This arm joins a robot's flipper pivot to the sliding frame that carries its track. Heights run outward from a plane 1 mm off the hull, distances from the pivot axis. A hull boss, 96 mm in diameter, reaches height 5. A 70 mm clutch disc lies at 13 to 17 between 1 mm linings, 69.5 mm outside and 53 inside. It sits on the pivot's 52 mm hub, which rises through the arm from a 58 mm shoulder at height 5.5. Above 18 a 92 mm pressure plate is drawn down by twelve M4 screws on an 80.5 mm circle, each through an 8 mm spring stack of 840 N, and guided by three 4 mm dowels on that circle. The drive wheel, 199 mm in diameter, starts at 18.

The frame's beam, 28 × 14 mm, is centred at height 41. It ends 172 mm out, with 2 mm corner radii, and must slide 12 mm in and 4 mm out, pushed by an M8 screw. A lid holds it down with eight M3 screws, 18 mm either side of the middle at 158, 180, 202 and 224 mm. The clutch slips at 185 N m, with the load 457 mm out. Outdoors; 120 a year.

The clutch caps the load at 185 N m, which is 405 N at the tip. I mill the arm from a 7075 block; 120 a year doesn't repay a forging die.

The clutch end is a 92 mm ring with a 70 mm seat for the disc and a 6 mm floor under the lining. Spring wells, 9 mm deep, open toward the hull and keep 2.5 mm of metal under each stack. The dowel holes are blind, so the dowels can't walk out. The hull side is relieved 6 mm, which clears the boss by 1 mm and the hub's shoulder by 0.5 mm.

Two struts, 16 mm high, pass 2 mm under the wheel. Near the sleeve they carry 405 × 0.326 = 132 N m about 35 mm apart: 3.8 kN on 9 × 16 mm, or 26 MPa of direct stress, which leaves 7075 room for the bending and twist on top.

The sleeve's pocket starts at 157.5 mm, which leaves 7.5 mm of thread for the M8 screw. If it started at 160, its 4.5 mm corner radii would stop the beam's 2 mm corners at 162, and the beam would slide in only 10 mm, 2 mm short of the 12 it needs. From 157.5 the pocket lets it in 12.5 mm. Its walls are 0.1 mm lower than the beam, so a lid can clamp it. The underside slopes to save weight.

CAD program (CadQuery, mm):

```python
"""Flipper arm."""

import cadquery as cq

PITCH = {2.5: 0.45, 3: 0.5, 4: 0.7, 5: 0.8, 6: 1.0, 8: 1.25}
CLEAR = {2.5: 2.9, 3: 3.4, 4: 4.5, 5: 5.5, 6: 6.6}
LEAD = 0.5  # lead-in chamfer
HULL_Y = 155  # half the width
BOSS_D, BOSS_H = 96, 6  # raised round each flipper joint, behind the flipper's ring
JOINT_GAP = 1
TRACK_Y = 197
ARM_Y, ARM_RING = HULL_Y + JOINT_GAP, 92
STRUT_W, STRUT_H = 9, 16
HEEL_U, HEEL_V = 33, 23  # blunt ends of the struts beside the side plate's boss
SLEEVE_U0 = 134
SLEEVE_U1 = 232
SLEEVE_V = 22
SLEEVE_FLOOR = 157.5  # the pocket's corner radii stop the beam 2 mm before it
LID_U0 = 150
SLEEVE_SCREWS = [(u, v) for u in (158, 180, 202, 224) for v in (-18, 18)]
SLEEVE_SLOPE, SLEEVE_NOSE, NOSE_R = (172, 27), 16, 6.5
FRAME_T = 14
BEAM_V = 14
BEAM_Z = TRACK_Y - ARM_Y
LID_NIP = 0.1
SLEEVE_H = BEAM_Z + FRAME_T / 2 - LID_NIP
CLUTCH_D = 70
CLUTCH_T = 4
CLUTCH_LIP = 6
CLUTCH_GAP = 0.5
LINING = (69.5, 53, 1)
CLUTCH_PCD, CLUTCH_N, CLUTCH_WELL, CLUTCH_PIN = 80.5, 12, (8.5, 9), (4, 12)
DISC_Z = BOSS_H + CLUTCH_LIP + LINING[2]  # levels above the flipper arm's inner face
PLATE_Z = DISC_Z + CLUTCH_T + LINING[2]
ARM_RING_H = PLATE_Z - CLUTCH_GAP


def level(z):
    return cq.Workplane("XY", origin=(0, 0, z))


def tapped(points, z, m, depth):
    """Blind threads, with the core hole three pitches deeper."""
    threads = level(z).pushPoints(points).circle(m / 2).extrude(-depth)
    cores = level(z).pushPoints(points).circle((m - PITCH[m]) / 2).extrude(-depth - 3 * PITCH[m])
    return threads.union(cores)


def seat(z, d, depth, lead=LEAD):
    """A bore with a lead-in chamfer."""
    return (
        cq.Workplane("XZ")
        .polyline([(0, z - depth), (d / 2, z - depth), (d / 2, z - lead), (d / 2 + lead, z), (0, z)])
        .close()
        .revolve(360, (0, 0), (0, 1))
    )


def clutch_screws(z):
    return level(z).polarArray(CLUTCH_PCD / 2, 180 / CLUTCH_N, 360, CLUTCH_N)


def clutch_pins(z):
    return level(z).polarArray(CLUTCH_PCD / 2, 60, 360, 3)


def make_flipper_arm():
    r = ARM_RING / 2
    struts = (
        cq.Workplane("XY")
        .polyline([(8, -r + 1), (SLEEVE_U0, -SLEEVE_V), (SLEEVE_U1, -SLEEVE_V), (SLEEVE_U1, SLEEVE_V), (SLEEVE_U0, SLEEVE_V), (8, r - 1)])
        .close()
        .extrude(STRUT_H)
    )
    window = (
        cq.Workplane("XY")
        .polyline([(r + 1, -r + STRUT_W + 8), (SLEEVE_U0 - 3, -SLEEVE_V + STRUT_W), (SLEEVE_U0 - 3, SLEEVE_V - STRUT_W), (r + 1, r - STRUT_W - 8)])
        .close()
        .extrude(STRUT_H)
        .edges("|Z")
        .fillet(5.5)
    )
    ring = cq.Workplane("XY").circle(r).extrude(ARM_RING_H)
    sleeve = (
        cq.Workplane("XZ")
        .polyline([
            (SLEEVE_U0 - 3, STRUT_H - 1),
            (SLEEVE_U1, STRUT_H - 1),
            (SLEEVE_U1, SLEEVE_H),
            (LID_U0, SLEEVE_H),
            (LID_U0, STRUT_H + SLEEVE_NOSE),
            (SLEEVE_U0, STRUT_H),
            (SLEEVE_U0 - 3, STRUT_H),
        ])
        .close()
        .extrude(SLEEVE_V, both=True)
        .edges("|Y")
        .edges(cq.selectors.BoxSelector(
            (SLEEVE_U0 - 1, -1, STRUT_H - 0.5),
            (LID_U0 + 1, 1, STRUT_H + SLEEVE_NOSE + 1),
        ))
        .fillet(NOSE_R)
    )
    slope = (
        cq.Workplane("XZ")
        .polyline([(SLEEVE_SLOPE[0], 0), (SLEEVE_U1, 0), (SLEEVE_U1, SLEEVE_SLOPE[1])])
        .close()
        .extrude(SLEEVE_V, both=True)
    )
    pocket = (
        level(BEAM_Z - FRAME_T / 2)
        .polyline([(SLEEVE_FLOOR, -BEAM_V - 0.05), (SLEEVE_U1, -BEAM_V - 0.05), (SLEEVE_U1, BEAM_V + 0.05), (SLEEVE_FLOOR, BEAM_V + 0.05)])
        .close()
        .extrude(FRAME_T)
        .edges("|Z and <X")
        .fillet(4.5)
    )
    tension_screw = cq.Workplane("YZ", origin=(LID_U0, 0, BEAM_Z)).circle(8 / 2).extrude(SLEEVE_FLOOR - LID_U0)

    # clears the side plate's boss, and opens square into the flanks and the window
    clearance = (
        cq.Sketch()
        .circle(BOSS_D / 2 + JOINT_GAP)
        .rect(2 * HEEL_U, ARM_RING)
        .rect(BOSS_D, 2 * HEEL_V)
        .clean()
    )

    return (
        struts.cut(window)
        .union(ring)
        .union(sleeve)
        .cut(slope)
        .cut(pocket)
        .cut(tapped(SLEEVE_SCREWS, SLEEVE_H, 3, 8))
        .cut(tension_screw)
        .cut(cq.Workplane("XY").placeSketch(clearance).extrude(BOSS_H))
        .cut(cq.Workplane("XY").circle(LINING[1] / 2).extrude(ARM_RING_H))
        .cut(seat(ARM_RING_H, CLUTCH_D, ARM_RING_H - BOSS_H - CLUTCH_LIP))
        .cut(clutch_screws(BOSS_H).circle(CLEAR[4] / 2).extrude(ARM_RING_H))
        .cut(clutch_screws(BOSS_H).circle(CLUTCH_WELL[0] / 2).extrude(CLUTCH_WELL[1]))
        # blind, so that the dowels are captive
        .cut(clutch_pins(ARM_RING_H).circle((CLUTCH_PIN[0] + 0.1) / 2).extrude(-CLUTCH_PIN[1] / 2 - CLUTCH_GAP))
    )


result = make_flipper_arm()
```
